A screw-driven carriage in a camera platform raises the lift by pushing on a lever. This part passes the push between them; one per crawler, 120 a year.

Datum: the lever's pin.
- Lever: 6 mm plate, 18 mm wide with a round end, bushed for a 6 mm pin. Its angle to the line between the pins runs from 119° (folded) to 41° (raised).
- Carriage pin: 6 mm, 92 mm away, held in two lugs with 18.4 mm between them.
- Folded, the lever end dips into a trough 22 mm wide, whose floor is 10.4 mm below the pin.
- A rubber bellows passes 12 mm above the carriage pin.
- Thrust up to 1.5 kN along the link.
- The lever's pin must turn in the lever's bush only, and must not creep out.
- Wet.

The awkward position is the raised one. The lever leans to 41° and its 18 mm width lies along the link, so its edge reaches 24 mm from the pin. The fork slot therefore runs 29 mm deep. It is 6.6 mm wide, 0.3 mm more than the lever on each side.

The body is 18 × 18 mm with round ends. That height stays 1.4 mm off the trough floor and 3 mm under the bellows, and the width fills the carriage lugs with 0.2 mm a side, so the link can't twist. At 1.5 kN the lever's pin bears on two cheeks of 5.7 mm, 22 MPa, which 6061-T6 takes easily. It is milled and anodised.

An M3 set screw through one cheek holds the lever's pin, so movement stays in the bush. The far hole is 6.05 mm, free on the carriage pin.

The model, in CadQuery:

```python
"""Push link."""

import cadquery as cq

LINK = 92
LINK_R = 9
LINK_X = 9
LINK_PIN_D = 6
LEVER_PIN_SCREW = [(6.15, 0)]

link = (
    cq.Workplane("YZ")
    .center(LINK / 2, 0)
    .slot2D(LINK + 2 * LINK_R, 2 * LINK_R)
    .extrude(LINK_X, both=True)
)

slot = (
    cq.Workplane("XY")
    .box(2 * 3.3, 29 + 20, 2 * LINK_R)
    .edges("|Z")
    .fillet(3.2)
    .translate((0, (29 - 20) / 2, 0))
)

pin = cq.Workplane("YZ").circle(LINK_PIN_D / 2).extrude(LINK_X, both=True)
far_pin = (
    cq.Workplane("YZ")
    .center(LINK, 0)
    .circle((LINK_PIN_D + 0.05) / 2)
    .extrude(LINK_X, both=True)
)
screw = (
    cq.Workplane("XY")
    .workplane(offset=-LINK_R)
    .pushPoints(LEVER_PIN_SCREW)
    .circle(3 / 2)
    .extrude(LINK_R)
)

result = link.cut(slot).cut(pin).cut(far_pin).cut(screw)
```
